A small brushed motor drives a nylon gear wheel, and we need the gear on the motor's shaft. The wheel has 70 teeth of module 0.3, 20° pressure angle and a profile shift of -0.35, with its teeth thinned for 0.08 mm of backlash. It is 21.42 mm across its tips and 19.92 mm across its roots. The centres are 12.15 mm apart.

Measured down from the motor's face, the wheel's teeth lie from 1.7 to 4.3 mm. The motor's holder fills the first 0.9 mm, and a cover's floor lies at 6.1 mm. The shaft is 1 mm in diameter and 5.5 mm long, with a knurl that stands 0.1 mm prouder.

It runs at up to 39,500 rpm on 1.2 mN m, without grease, and must hold 3.7 mN m when the rotor jams. There are four in each aircraft, so 400,000 a year. Noise matters to the buyer.

The centre distance settles the tooth count: 2 x 12.15 / 0.3 = 81, less 70, leaves 11. So few teeth would be undercut at the root, and a shift of +0.35 all but avoids that. It also balances the wheel's shift, so the centres stay as they are.

Acetal runs dry and quietly against nylon. A brass gear would need its teeth cut after turning; at 400,000 a year the gear is injection moulded, with all its teeth in one mould plate so that they run true.

A length of 3.7 mm covers the wheel's 2.6 mm face with at least 0.5 mm over at each end, and stays 0.3 mm clear of the motor's holder. The bore is reamed to 0.99 mm and pressed on the knurl, with a flared mouth to start it. From bore to tooth root there is 0.8 mm of plastic. A jammed rotor puts 3.7 / 1.65 = 2.2 N on a tooth.

The model, in build123d:

```python
"""Pinion. Its bore is reamed, and grips the knurled end of the motor's shaft.

The motor is above: z = 0 is the pinion's far end, 4.9 mm below the motor's face."""

import math
from build123d import *

MODULE = 0.3
PINION_TEETH = 11
SHIFT = 0.35
ADDENDUM, DEDENDUM = 1.05, 1.45     # long teeth keep their mesh when the centres move 0.15 apart
MOTOR_SHAFT = 1
PINION_L = 3.7
PIN_PRESS = 0.01


def tan(degrees):
    return math.tan(math.radians(degrees))


def polar(r, degrees):
    return r * math.cos(math.radians(degrees)), r * math.sin(math.radians(degrees))


def turned(profile, at=(0, 0)):
    """A body of revolution about an upright axis, from (radius, height) corners."""
    with BuildPart() as part:
        with BuildSketch(Plane.XZ):
            Polygon(*profile, align=None)
        revolve(axis=Axis.Z)
    return part.part.moved(Location(at))


def gear_outline(teeth, shift, thinned):
    """Involute teeth of 20 degrees, one of them on +x."""
    pitch = MODULE * teeth / 2
    base, root, tip = pitch * math.cos(math.radians(20)), pitch + MODULE * (shift - DEDENDUM), pitch + MODULE * (shift + ADDENDUM)
    involute = lambda r: math.sqrt(max((r / base) ** 2 - 1, 0)) - math.acos(min(base / r, 1))
    half = lambda r: math.degrees((MODULE * (math.pi / 2 + 2 * shift * tan(20)) - thinned) / (2 * pitch) + involute(pitch) - involute(r))
    start = max(base, root)
    flank = [start, (start + tip) / 2, tip]
    edges = []
    for k in range(teeth):
        a = k * 360 / teeth
        rising, falling = [polar(r, a - half(r)) for r in flank], [polar(r, a + half(r)) for r in flank[::-1]]
        gap = [polar(root, a + half(root)), polar(root, a + 360 / teeth - half(root))] if root < base else []
        corners = [falling[-1], *gap, polar(start, a + 360 / teeth - half(start))]
        edges += [Edge.make_three_point_arc(*rising), Edge.make_line(rising[-1], falling[0]), Edge.make_three_point_arc(*falling)]
        edges += [Edge.make_line(p, q) for p, q in zip(corners, corners[1:])]
    return Face(Wire(edges))


with BuildPart() as pinion:
    extrude(gear_outline(PINION_TEETH, SHIFT, 0), amount=PINION_L, dir=(0, 0, 1))
    r = (MOTOR_SHAFT - PIN_PRESS) / 2
    add(turned([(0, 0), (r, 0), (r, PINION_L - 0.3), (r + 0.15, PINION_L), (0, PINION_L)]), mode=Mode.SUBTRACT)

result = pinion.part
```
